- Holds a camera with two lamps on the nose of a farm drone and shields it from spray and sun.
- Datum: centre of a 10 mm cable hole in the flat nose wall; x across, y up, z forward. Pilot holes for 2.9 mm thread-forming screws are at x = ±18, y = 0.
- A grommet round the cable stands 1.5 mm proud of the wall and is 14 mm across.
- Camera module: 84 x 19 mm at the front and 16 mm deep behind the lens. The lens is 15 mm across in the centre, with 14 mm lamps at x = ±33. The module has 11 mm openings at x = ±18.
- The lead leaves the module's back and must bend into the cable hole.
- Room: the nose is 105 mm wide, and a cover's rim lies 20 mm above the datum.
- It is screwed on from the front after the camera is in; 3,000 a year.

Depth comes from the lead. A 2 mm front, 16 mm of camera and 16 mm for the lead's bend make 34 mm.

I mould it as an open-backed box in ASA, for the sun, with 2 mm walls and 3° of draft. At the wall it measures 96 x 28 mm, and 31 mm high over a raised middle. The draft narrows the inside to about 20.6 mm high behind the front, which still clears the 19 mm module.

Two 9 mm posts pass through the module's openings down to the nose wall. Each is hollow, with a 6.2 mm well open at the front and a 2.5 mm floor for the screw's head. The screws therefore clamp solid plastic against the body and never load the front face. Lens and lamp holes are 0.2 mm over size, so they centre the module while its glue sets. Everything draws in one direction, without slides.

The part in CadQuery (millimetres):

```python
"""Camera housing. z = 0 on the nose, and forward; y is up."""

import cadquery as cq

DRAFT = 1
RIB_DRAFT = 0.6
CLEAR = {3: 3.4, 4: 4.5, 5: 5.5}  # ISO 273 medium
CAMERA_SCREW_X = 18
CAMERA_W, CAMERA_H, CAMERA_DEPTH, CAMERA_WALL = 96, 28, 34, 2
LAMP_X, LAMP_D, LENS_D = 33, 14, 15
SIDES = (1, -1)


def rounded(width, height, radius):
    return cq.Sketch().rect(width, height).vertices().fillet(radius)


screws = [(s * CAMERA_SCREW_X, 0) for s in SIDES]

housing = (
    cq.Workplane("XY")
    .placeSketch(rounded(CAMERA_W, CAMERA_H, 12))
    .extrude(CAMERA_DEPTH, taper=3 * DRAFT)
    .faces(">Z")
    .edges()
    .chamfer(1.2)
)

hump = (
    cq.Workplane("XY")
    .polyline([
        (-24, 0),
        (24, 0),
        (24, CAMERA_H / 2 - 1),
        (20, CAMERA_H / 2 + 3),
        (-20, CAMERA_H / 2 + 3),
        (-24, CAMERA_H / 2 - 1),
    ])
    .close()
    .extrude(CAMERA_DEPTH - 4, taper=3 * DRAFT)
)
cavity = (
    cq.Workplane("XY")
    .placeSketch(rounded(CAMERA_W - 2 * CAMERA_WALL, CAMERA_H - 2 * CAMERA_WALL, 12 - CAMERA_WALL))
    .extrude(CAMERA_DEPTH - CAMERA_WALL, taper=3 * DRAFT)
)
hump_height = CAMERA_H / 2 + 3 - CAMERA_WALL
hump_cavity = (
    cq.Workplane("XY")
    .center(0, hump_height / 2)
    .rect(38, hump_height)
    .extrude(CAMERA_DEPTH - 4 - CAMERA_WALL, taper=3 * DRAFT)
)
housing = housing.union(hump).cut(cavity).cut(hump_cavity)

bosses = (
    cq.Workplane("XY")
    .pushPoints(screws)
    .circle(9 / 2)
    .extrude(CAMERA_DEPTH - 1, taper=-RIB_DRAFT)
)
bores = (
    cq.Workplane("XY", origin=(0, 0, 2.5))
    .pushPoints(screws)
    .circle(6.2 / 2)
    .extrude(CAMERA_DEPTH, taper=-RIB_DRAFT)
)
screw_holes = cq.Workplane("XY").pushPoints(screws).circle(CLEAR[3] / 2).extrude(3)
housing = housing.union(bosses).cut(bores).cut(screw_holes)

for x, d in ((-LAMP_X, LAMP_D), (0, LENS_D), (LAMP_X, LAMP_D)):
    window = (
        cq.Workplane("XY", origin=(x, 0, CAMERA_DEPTH))
        .circle((d + 0.2) / 2)
        .extrude(-CAMERA_WALL)
    )
    housing = housing.cut(window)

result = housing
```
